- Job: keep the coils' end turns off the iron and out of the rotor's bore, at each end of a small motor's stator. One part must serve both ends, so 40,000 a year.
- Datum: the stack's end face, z = 0, and the motor axis.
- Stack: bore 10.2; six teeth 1.6 wide, every 60 degrees; slot floors 8.35 out. Slots are lined with 0.125 film.
- Coils: 0.4 wire (0.43 with enamel) on each tooth, from 5.75 outward. End turns rise 3.2 at the rear. Each coil's first tail leaves 8.3 out along the tooth and 1.14 beside its centre line.
- At the rear a connection board, 7.8 bore and 16.9 outside, must sit 1 mm above the end turns.
- The rear bracket outside has a step 18.8 across and 1 deep, then a room 17.7 across; 6.5 deep in all. The front bracket has the same step, then a room 18.2 across; 6.7 deep in all.
- Winding tension during assembly, then encased in resin; about 85 °C in service.

Wire is pulled hard round this part and it then lives in a warm winding, so it is injection moulded in flame-retardant PBT with 30% glass.

A ring 18.6 outside, 17 inside and 0.9 thick ties six saddles together and drops into the bracket's step. Each saddle has a half-round top of 0.8 radius over the 1.6 tooth, so the wire meets no iron edge. It overhangs nothing at the sides, where the film takes over.

At the inner end of each tooth a cross bar, 3.6 wide and 1.2 high, stops the turns sliding into the bore. Two fingers rise from each bar to 4.2: the end turns' 3.2 plus the 1 mm asked. Twelve fingers carry the board. At the front they carry nothing, which costs less than a second mould.

Small round notches in the ring pass each coil's first tail. The gate sits in a pocket 0.4 deep behind one tooth, so its stub can't touch the bracket.

CAD program (CadQuery, mm):

```python
"""Stator insulator. A saddle on each tooth; a cross bar with two fingers keeps the end turns out of the bore."""

import math
import cadquery as cq

MOULD_DRAFT = 1
TEETH, FIRST_TOOTH = 6, 30
TOOTH_ANGLES = [FIRST_TOOTH + 360 * k // TEETH for k in range(TEETH)]
BORE_D = 10.2
TOOTH_W = 1.6
LINER_T = 0.125
INSULATOR_T, INSULATOR_D, INSULATOR_BORE = 0.9, 18.6, 17
GATE_POCKET = (1.6, 0.4)  # behind one tooth, so that the gate's stub clears the bracket
FINGER_AT, FINGER_D, FINGER_H, CROSS_BAR_H = (5.25, 1.8), 0.8, 4.2, 1.2  # the connection board rests on the fingers, beside its pads and 1 above the coils
WIRE_PITCH = 0.43
COIL_R = 5.75
LAYERS = [(5, 0), (0, 4), (4, 0), (0, 4), (4, 1), (2, 3), (3, 3)]
START_OUT = 0.2  # the wire starts in the corner of its slot, where its tail passes behind the end turns


def polar(radius, angle):
    return radius * math.cos(math.radians(angle)), radius * math.sin(math.radians(angle))


def slope(angle):
    return math.tan(math.radians(angle))


def coil_strands():
    """The straight lengths of a coil in the order of winding, as points: down one side of the tooth, up the other."""
    strands = []
    for layer, (first, last) in enumerate(LAYERS):
        way = 1 if first < last else -1
        for place in range(first, last + way, way):
            along = COIL_R + (place + (1 + layer % 2) / 2) * WIRE_PITCH
            aside = TOOTH_W / 2 + LINER_T + WIRE_PITCH / 2 + layer * polar(WIRE_PITCH, 60)[1]
            strands += [cq.Vector(along, -aside), cq.Vector(along, aside)]
    return [strands[1] + cq.Vector(START_OUT, 0), *strands[2:-1]]


COIL_TAILS = [coil_strands()[k] for k in (0, -1)]


def ring(bore, outside, height):
    return cq.Workplane("XY").circle(outside / 2).circle(bore / 2).extrude(height)


along, aside = FINGER_AT
saddle = (
    cq.Workplane("YZ", origin=(along, 0, 0))
    .moveTo(-TOOTH_W / 2, 0)
    .lineTo(TOOTH_W / 2, 0)
    .lineTo(TOOTH_W / 2, LINER_T)
    .threePointArc((0, LINER_T + TOOTH_W / 2), (-TOOTH_W / 2, LINER_T))
    .close()
    .extrude((INSULATOR_BORE + INSULATOR_D) / 4 - along)
)
cross_bar = (
    cq.Workplane("XY")
    .center(along, 0)
    .rect(2 * (COIL_R - along), 2 * aside)
    .extrude(CROSS_BAR_H)
)
fingers = (
    cq.Workplane("XY")
    .pushPoints([(along, aside), (along, -aside)])
    .circle(FINGER_D / 2 + FINGER_H * slope(MOULD_DRAFT / 2))
    .extrude(FINGER_H, taper=MOULD_DRAFT / 2)
)
tooth = saddle.union(cross_bar).union(fingers)
tail_holes = (
    cq.Workplane("XY")
    .pushPoints([(COIL_TAILS[0].x, COIL_TAILS[0].y), (COIL_TAILS[0].x, -COIL_TAILS[0].y)])
    .circle(WIRE_PITCH / 2)
    .extrude(FINGER_H, both=True)
)

insulator = ring(INSULATOR_BORE, INSULATOR_D, INSULATOR_T)
for angle in TOOTH_ANGLES:
    insulator = insulator.union(tooth.rotate((0, 0, 0), (0, 0, 1), angle))
insulator = insulator.cut(cq.Workplane("XY").circle(BORE_D / 2).extrude(2 * FINGER_H, both=True))
insulator = insulator.cut(
    cq.Workplane("XY")
    .box(GATE_POCKET[0], 2 * GATE_POCKET[1], 2 * FINGER_H)
    .translate((0, INSULATOR_D / 2, 0))
)
for angle in TOOTH_ANGLES:
    insulator = insulator.cut(tail_holes.rotate((0, 0, 0), (0, 0, 1), angle))

result = insulator
```
